- Guides and carries a drone's 5 kg slide-in battery, 166 wide and 149 high, from its plug to the mouth at the stern.
- Datum: middle of the tray's underside at the aircraft's centre; y aft, z up.
- Front bulkhead: face at y −113.5, M4 bolts at x ±102, z 13.2 and 78.2.
- Rear bulkhead, y 113.5 to 115: an opening 184.8 wide from z 0 to 27.5, and 169 wide above that.
- The pack's front stands at y −107.5 and its rear at 252.5. Its nose is tapered; it must be centred within about 0.5 a side to meet its plug. The plug has 0.7 of play a side, and chamfers of 2.5 draw the two together.
- An M10 latch plunger enters from +x at y 255.5, z 13.7.
- A hand may lean on the mouth, y 280, with 50 N.
- Damp air, spray; 500 a year.

The pack needs a long, light channel held at the front and where it passes the rear bulkhead. Bent 5052 sheet, 1.2 mm thick and anodised, does that without a mould.

The sides stand 182 mm apart, which fits the lower opening, and are 27 mm high. From y −24 aft their tops turn inward as lips whose edges stand 166.6 mm apart. These lips guide the pack with 0.3 mm a side, and they stiffen the channel. Past their rounded corners they begin to guide 90 mm behind the pack's front, so that the front swings out further when the pack lies askew: it is at most 0.3 + 0.6 × 90 / 271 = 0.5 mm off centre, as asked. With 0.5 a side it could stand 0.8 mm off, which is more than the plug's own play. Leaning on the mouth gives 50 × 165 = 8.3 N m at the rear bulkhead, about 10 MPa in plain bending and perhaps 60 MPa locally, against a yield of 193, so the channel can bear two large windows in its floor.

The rear window ends at y 200, because the hand also bends the strip of floor behind it. That strip is 80 mm wide, and 50 N in its middle gives 50 × 182 / 4 = 2275 N mm or 118 MPa, even if its ends turn freely. About 50 mm would just do; the rest is for a hand on the very edge, where less of the width helps. A window that ran on to y 256 would save 26 g, but leave a strip of 24 mm: that would take 197 MPa if the sides clamp its ends, and twice that if they turn freely, and so stay bent.

At the front the sides rise as fins to z 86 and turn outward into tall tabs. Their bolts are 65 mm apart in height, so they resist tipping as well as weight. The latch's hole goes straight through the +x side.

The model, in CadQuery:

```python
"""Battery tray. A lipped channel from the plug to the mouth, where the latch sits; x and y as in the aircraft, z = 0 its underside. Its sides rise as fins at the front."""

import math

import cadquery as cq

CLEAR = {3: 3.4, 4: 4.5}  # clearance holes by thread

SHEET = 1.5
WEB_Y = 115  # outer face of a bulkhead
BATTERY = (166, 360, 149)
BATTERY_Z = 464
GUIDE_PLAY = 0.3  # a side; it keeps the pack's front, well ahead of the lips, within 0.5 of the middle
BATTERY_GAP = 6
BATTERY_Y = -WEB_Y + SHEET + BATTERY_GAP  # its front face
TRAY_T, TRAY_TOP, TRAY_END, TRAY_HALF = 1.2, 490, 280, 91
GUIDE_HALF, GUIDE_FROM = BATTERY[0] / 2 + GUIDE_PLAY, -24  # the lips of the tray's sides guide the pack
TRAY_WINDOWS = [(-101, 104), (122, 200)]  # the floor behind them bears a hand that leans on the mouth
ROOT_TAB, ROOT_TAB_Z, ROOT_TAB_X, ROOT_TAB_BOLTS = 16, (468, 549), 102, (476, 541)  # two tall tabs are bolted to the front bulkhead; their heights are those in the aircraft
FIN_WINDOW = [(-101, 490), (-60, 490), (-101, 522)]
PLUNGER_PIN = 5
LATCH_PLAY = 0.5  # behind the battery
BATTERY_LATCH = (BATTERY_Y + BATTERY[1] + LATCH_PLAY + PLUNGER_PIN / 2, 476.5)  # y, z


def flange(plane, pivot, along, side, length, width):
    """A bend of inner radius one thickness about pivot, with a flat of that length beyond it. In the section, the flat runs toward along (1 or -1) in x and lies on that side (1 or -1) of the pivot in y."""
    x, y = pivot
    inner, outer, k = TRAY_T, 2 * TRAY_T, math.sqrt(0.5)
    return (
        plane.moveTo(x + along * length, y + side * outer)
        .lineTo(x, y + side * outer)
        .threePointArc((x - along * k * outer, y + side * k * outer), (x - along * outer, y))
        .lineTo(x - along * inner, y)
        .threePointArc((x - along * k * inner, y + side * k * inner), (x, y + side * inner))
        .lineTo(x + along * length, y + side * inner)
        .close()
        .extrude(width)
    )


under, front, half = BATTERY_Z - TRAY_T, -WEB_Y + SHEET + 2 * TRAY_T, TRAY_HALF - TRAY_T
low, high, top = under + 2 * TRAY_T, TRAY_TOP - 2 * TRAY_T, ROOT_TAB_Z[1]
mouth = cq.Workplane("XZ", origin=(0, TRAY_END, 0))

# Right half of the floor, with the fold up to the side
floor = flange(mouth, (half, 2 * TRAY_T), -1, -1, half, TRAY_END - front)

# The side, drawn at its heights in the aircraft
side_plane = cq.Workplane("YZ", origin=(TRAY_HALF, 0, -under))
fin_window = cq.Sketch().polygon(FIN_WINDOW + FIN_WINDOW[:1]).vertices().fillet(5)
wall = (
    side_plane.polyline([(front, low), (TRAY_END, low), (TRAY_END, high), (GUIDE_FROM - 4, high), (front + 6, top), (front, top)])
    .close()
    .extrude(TRAY_T)
    .cut(side_plane.placeSketch(fin_window).extrude(TRAY_T))
)

lip = (
    flange(mouth, (half, high - under), -1, 1, half - GUIDE_HALF, TRAY_END - GUIDE_FROM)
    .edges("|Z and <X")
    .fillet(6)
)

# The tab at the end of the side, which lies on the front bulkhead
tab_bolts = (
    cq.Workplane("XZ", origin=(0, front, 0))
    .pushPoints([(ROOT_TAB_X, z - under) for z in ROOT_TAB_BOLTS])
    .circle(CLEAR[4] / 2)
    .extrude(3 * TRAY_T)
)
tab = (
    flange(
        cq.Workplane("XY", origin=(0, 0, ROOT_TAB_Z[0] - under)),
        (TRAY_HALF + 2 * TRAY_T, front), 1, -1, ROOT_TAB, ROOT_TAB_Z[1] - ROOT_TAB_Z[0],
    )
    .edges("|Y and >X")
    .fillet(4)
    .cut(tab_bolts)
)

tray = floor.union(wall).union(lip).union(tab).mirror("YZ", union=True)

for y0, y1 in TRAY_WINDOWS:
    window = (
        cq.Workplane("XY", origin=(0, y0, 0))
        .box(144, y1 - y0, TRAY_T, centered=(True, False, False))
        .edges("|Z")
        .fillet(10)
    )
    tray = tray.cut(window)

latch_hole = (
    cq.Workplane("YZ", origin=(half, 0, -under))
    .center(*BATTERY_LATCH)
    .circle(10.2 / 2)
    .extrude(5)
)

result = tray.cut(latch_hole)
```
